This is the floor of a slewing turret that carries a rock-breaking arm. Datum: slew axis at the underside, arm toward -X.

Below lies the slewing ring's inner race, bore 300, outside 400. Its sixteen M16 threads lie on a 350 circle at 0, ±15, ±30, 75, 90 and 105 degrees, and again 180 degrees on. Fixed teeth reach 516 diameter and need covering. Twenty fixed screws on a 450 circle must be reachable from above with a key; the turret turns 270 degrees.

On top stand two welded cheeks, 25 thick, inner faces at y ±116, x -362 to 190. The slew drive sits at x 296: spigot 110, flange 108 x 200, four M12 at ±36, ±82 from its centre. A tray takes M12 at (0, -222) and (70, -222).

The arm tips it fore and aft with 52 kN m. Forty a year.

One thick plate can be floor, ring seat and motor mount at once. I flame-cut it from 30 mm S355 and weld the turret onto it first. Only then are the ring's seat and the motor's bore milled, in one set-up, because welding would pull a finished seat out of flat.

The seat is 3 deep. Its inner wall of 299.9 centres the ring's bore, and 27 mm of plate remains under the screw heads. At 52 kN m the outermost screws take about 33 kN each.

The outline is a 520 disc that covers the teeth, with two tongues. The front one is 320 wide and runs to 375, which leaves 19 and 13 mm round the cheeks for weld. The rear one, 210 wide, carries the drive to 368.

Two 25 mm holes on the 450 circle stand 120 degrees apart. With 270 degrees of slew, one or the other passes over every fixed screw.

CAD program (build123d, mm):

```python
"""Deck."""

import math
from collections import namedtuple
from build123d import *

Thread = namedtuple("Thread", "d pitch")
PITCH = {3: 0.5, 4: 0.7, 5: 0.8, 6: 1, 8: 1.25, 10: 1.5, 12: 1.75, 16: 2, 20: 2.5, 24: 3}
SEAT_DEPTH, PILOT_PLAY = 3, 0.1  # the slewing ring's seat is milled in after welding, and its inner wall centres the ring
PINION_AT = 296
RACE_D = 400
RING_BORE = 300
DECK_SEAT = (RING_BORE - PILOT_PLAY, RACE_D + 8)
OUTER_PCD = 450
INNER_PCD = 350
INNER_ANGLES = [a + k for k in (0, 180) for a in (-30, -15, 0, 15, 30, 75, 90, 105)]
ACCESS_D, ACCESS_ANGLES = 25, (60, 180)  # slewing brings each of the outer ring's screws under one of these holes in the deck
MOTOR_SPIGOT = 110
MOTOR_SCREWS = [(x, y) for x in (-36, 36) for y in (-82, 82)]
DECK_T, DECK_R, DECK_FRONT, DECK_FRONT_W, DECK_REAR, DECK_REAR_W = 30, 260, 375, 320, 368, 210
SADDLE_SCREWS = [(0, -222), (70, -222)]
Z = Vector(0, 0, 1)


def xy(p):
    return Vector(*tuple(p)[:2])


def toward(angle, length=1):
    return Vector(math.cos(math.radians(angle)), math.sin(math.radians(angle))) * length


def course(points, radii, closed=False):
    """Straights and arcs along points, with each corner rounded by its radius."""
    marks, n = [], len(points)
    for k, (p, r) in enumerate(zip(points, radii)):
        if not r:
            marks.append((p,))
            continue
        u, v = (points[k - 1] - p).normalized(), (points[(k + 1) % n] - p).normalized()
        half = math.radians(u.get_angle(v)) / 2
        marks.append((p + u * (r / math.tan(half)), p + (u + v).normalized() * (r / math.sin(half) - r), p + v * (r / math.tan(half))))
    edges = []
    for k, mark in enumerate(marks):
        if len(mark) == 3:
            edges.append(Edge.make_three_point_arc(*mark))
        if (closed or k < n - 1) and (marks[(k + 1) % n][0] - mark[-1]).length > 1e-6:
            edges.append(Edge.make_line(mark[-1], marks[(k + 1) % n][0]))
    return Wire(edges)


def outline(corners):
    """A face through corners (x, y) or (x, y, radius)."""
    corners = [tuple(c) for c in corners]
    if sum(xy(a).cross(xy(b)).Z for a, b in zip(corners, corners[1:] + corners[:1])) < 0:
        corners.reverse()
    return Face(course([xy(c) for c in corners], [c[2] if len(c) > 2 else 0 for c in corners], closed=True))


def rectangle(w, h, r=0, at=(0, 0)):
    return outline([(at[0] + x * w / 2, at[1] + y * h / 2, r) for x, y in ((-1, -1), (1, -1), (1, 1), (-1, 1))])


def turned(profile):
    """A solid of revolution about Z, from its half section (r, z)."""
    with BuildPart() as part:
        revolve(Plane.XZ * outline(profile), Axis.Z)
    return part.part


def sleeve(od, bore, z0, z1, outer=0, inner=0):
    """The half section of a ring, with its edges chamfered."""
    r, s = od / 2, bore / 2
    outside = [(r - outer, z0), (r, z0 + outer), (r, z1 - outer), (r - outer, z1)] if outer else [(r, z0), (r, z1)]
    return outside + ([(s + inner, z1), (s, z1 - inner), (s, z0 + inner), (s + inner, z0)] if inner else [(s, z1), (s, z0)])


Drilling = namedtuple("Drilling", "at along d depth thread thread_l", defaults=(None, 0))


def tapped(at, along, d, length, depth=None):
    thread = d if isinstance(d, Thread) else Thread(d, PITCH[d])
    return Drilling(at, along, round((thread.d - thread.pitch) * 10) / 10, depth or length + 2 * thread.pitch, thread, length)


def tapped_through(at, along, d, t):
    return tapped(at, along, d, t + 2.2 * tapped(at, along, d, t).thread.pitch)


def drilled(holes):
    """The room that drills and taps take."""
    rooms = []
    for h in holes:
        mouth = [(h.thread.d / 2, 0), (h.thread.d / 2, h.thread_l), (h.d / 2, h.thread_l)] if h.thread else [(h.d / 2, 0)]
        room = turned([(0, -2), (mouth[0][0], -2), *mouth[1:], (h.d / 2, h.depth), (0, h.depth + 0.3 * h.d)])
        rooms.append(Plane(h.at, z_dir=h.along) * room)
    return rooms


DECK_HOLES = [*(Drilling(toward(a, INNER_PCD / 2) + Z * DECK_T, -Z, 17.5, DECK_T + 2) for a in INNER_ANGLES),
              *(Drilling(toward(a, OUTER_PCD / 2) + Z * DECK_T, -Z, ACCESS_D, DECK_T + 2) for a in ACCESS_ANGLES),
              *(tapped_through((PINION_AT + x, y, DECK_T), -Z, 12, DECK_T) for x, y in MOTOR_SCREWS),
              *(tapped_through((x, y, DECK_T), -Z, 12, DECK_T) for x, y in SADDLE_SCREWS)]


def deck_outline():
    with BuildSketch() as deck:
        Circle(DECK_R)
        add(rectangle(DECK_FRONT, DECK_FRONT_W, 15, (-DECK_FRONT / 2, 0)))
        add(rectangle(DECK_REAR, DECK_REAR_W, 45, (DECK_REAR / 2, 0)))
    return deck.sketch


with BuildPart() as deck:
    extrude(deck_outline(), DECK_T)
    add(turned(sleeve(*DECK_SEAT[::-1], 0, SEAT_DEPTH)), mode=Mode.SUBTRACT)
    with Locations((PINION_AT, 0, DECK_T)):
        Hole(MOTOR_SPIGOT / 2)
    add(drilled(DECK_HOLES), mode=Mode.SUBTRACT)

result = deck.part
```
